Between an encoder's metal body and its circuit board turns a glass disc that dust would spoil. This part closes the gap and sets the board's height.

Heights count from the body's rear face. Body and board are both 46 mm across. The disc is 34 mm across, and its upper face is at 3.5 mm. A detector hangs 0.9 mm below the board and has to read the disc from 0.4 mm away. Three M2 screws, on a 40.4 mm circle and 120° apart, go through the board into the body and clamp everything between.

The space reaches about 100 °C. There is no load but the screws. Plan for 20,000 a year.

The height follows from the stack: 3.5 + 0.4 + 0.9 = 4.8 mm. It sets the reading gap, so the ring must keep its size when hot and clamped. Glass-filled PBT does that, and a simple two-plate mould makes it with no later work.

The ring is 46 mm outside, flush with the body, with a 1.6 mm wall at its wide end. All sides are drafted 1° from there, so it leaves the mould in one direction.

Three round eyes, 2.5 mm in radius, thicken the wall at the screws and take their clamping force straight from board to body. They reach in to 17.7 mm from the axis, 0.7 mm clear of the disc's edge. Their holes widen from 2.2 to 2.4 mm, for the core pins' draft. The eyes blend into the wall with 0.8 mm fillets.

CAD program (CadQuery, mm):

```python
"""Dust ring."""

import math
import cadquery as cq

TETHER_Z = 160.5
TETHER_T = 0.3
ENCODER_Z = TETHER_Z + TETHER_T
ENCODER_D = 46
ENCODER_L = 12.7
DISC_Z = 176
DISC_T = 1
DETECTOR_T = 0.9
READ_GAP = 0.4
ENCODER_BOARD_Z = DISC_Z + DISC_T + READ_GAP + DETECTOR_T
DUST_RING_Z, DUST_RING_WALL = ENCODER_Z + ENCODER_L, 1.6
DUST_RING_H = ENCODER_BOARD_Z - DUST_RING_Z
BOARD_SCREW_R = 20.2
BOARD_SCREW_ANGLE = 30
TAPER = 1


def polar(radius, degrees):
    return radius * math.cos(math.radians(degrees)), radius * math.sin(math.radians(degrees))


def circle_of(radius, count, first=0):
    return [polar(radius, first + 360 * k / count) for k in range(count)]


BOARD_SCREWS = circle_of(BOARD_SCREW_R, 3, BOARD_SCREW_ANGLE)


def opening(z):
    """Inner outline of the wall at height z, around the filleted screw bosses."""
    draft = z * math.tan(math.radians(TAPER))
    bore = ENCODER_D / 2 - DUST_RING_WALL + draft
    boss = 2.5 - draft
    fillet = 0.8 + draft

    # fillet centre, seen from the ring's axis with the boss at angle 0
    reach = bore - fillet
    turn = math.acos(
        (reach**2 + BOARD_SCREW_R**2 - (boss + fillet) ** 2) / (2 * reach * BOARD_SCREW_R)
    )
    # where the fillet meets the boss
    share = boss / (boss + fillet)
    x = BOARD_SCREW_R + (reach * math.cos(turn) - BOARD_SCREW_R) * share
    y = reach * math.sin(turn) * share
    touch_r, touch_a = math.hypot(x, y), math.degrees(math.atan2(y, x))
    turn = math.degrees(turn)

    outline = cq.Workplane("XY", origin=(0, 0, z)).moveTo(
        *polar(bore, BOARD_SCREW_ANGLE - 120 + turn)
    )
    for k in range(3):
        a = BOARD_SCREW_ANGLE + 120 * k
        outline = (
            outline.threePointArc(polar(bore, a - 60), polar(bore, a - turn))
            .tangentArcPoint(polar(touch_r, a - touch_a), relative=False)
            .threePointArc(polar(BOARD_SCREW_R - boss, a), polar(touch_r, a + touch_a))
            .tangentArcPoint(polar(bore, a + turn), relative=False)
        )
    return outline.close().val()


cavity = cq.Solid.makeLoft([opening(0), opening(DUST_RING_H)], True)
screw_hole = cq.Solid.makeCone(1.1, 1.2, DUST_RING_H)
screw_holes = (
    cq.Workplane("XY").pushPoints(BOARD_SCREWS).eachpoint(lambda loc: screw_hole.moved(loc))
)

result = (
    cq.Workplane("XY")
    .circle(ENCODER_D / 2)
    .extrude(DUST_RING_H, taper=TAPER)
    .cut(cq.Workplane(obj=cavity))
    .cut(screw_holes)
)
```
